A small underwater vehicle is bow-heavy because of its gripper arm. One weight on each side of the stern levels it.

- Each must pull down with about 3.8 N in sea water.
- It hangs under a 10 mm plastic deck that ends 212 mm aft of the vehicle's datum. The further aft it sits, the less of it is needed.
- Room: a cross bar passes 22 mm below the deck's underside, 196 mm aft of the datum. The side plate's inner face is 180 mm from the middle plane, and a cable runs along the middle.
- A thruster lies above the deck, with its axis 128 mm from the middle plane. A key reaches the deck from above only more than 202 mm aft of the datum, and more than 20 mm to either side of that axis.
- Salt water, with no upkeep. 200 a year.

The pull of 3.8 N needs about 0.45 kg of steel, since sea water carries an eighth of it. I saw a 94 mm length from 30 x 20 mm flat bar in 316, which needs no coating. That makes 56 cm³. The 20 mm height leaves 2 mm over the cross bar, and the long side lies across the vehicle, so the whole mass stays near the stern.

Two M5 threads in the top face take screws through the deck. They stand 50 mm apart, so a key passes on either side of the thruster's tail, and 9 mm aft of the block's middle, where it clears the duct. With the block centred 196 mm aft, that puts them at 205 mm. The threads are 12 mm deep and blind. Sawing, drilling and tapping are the only work.

CAD program (CadQuery, mm):

```python
"""Trim weight. The origin is the middle of its top face, which lies against the deck; x runs to port, y aft and z up."""

import cadquery as cq

WEIGHT, WEIGHT_TAP = (94, 30, 20), 12  # the vehicle lies level, with 4 N of lift in sea water and 1 N in fresh water
WEIGHT_PITCH = 50
WEIGHT_AFT = 9
SIDES = (1, -1)  # port, starboard


def tapped(body, points, d, pitch, depth):
    """A blind thread, and its core hole 2 pitches further."""
    return (
        body.pushPoints(points)
        .hole(d, depth)
        .pushPoints(points)
        .hole(d - pitch, depth + 2 * pitch)
    )


length, width, height = WEIGHT
weight = cq.Workplane("XY").rect(length, width).extrude(-height)
weight = tapped(weight, [(s * WEIGHT_PITCH / 2, WEIGHT_AFT) for s in SIDES], 5, 0.8, WEIGHT_TAP)

result = weight
```
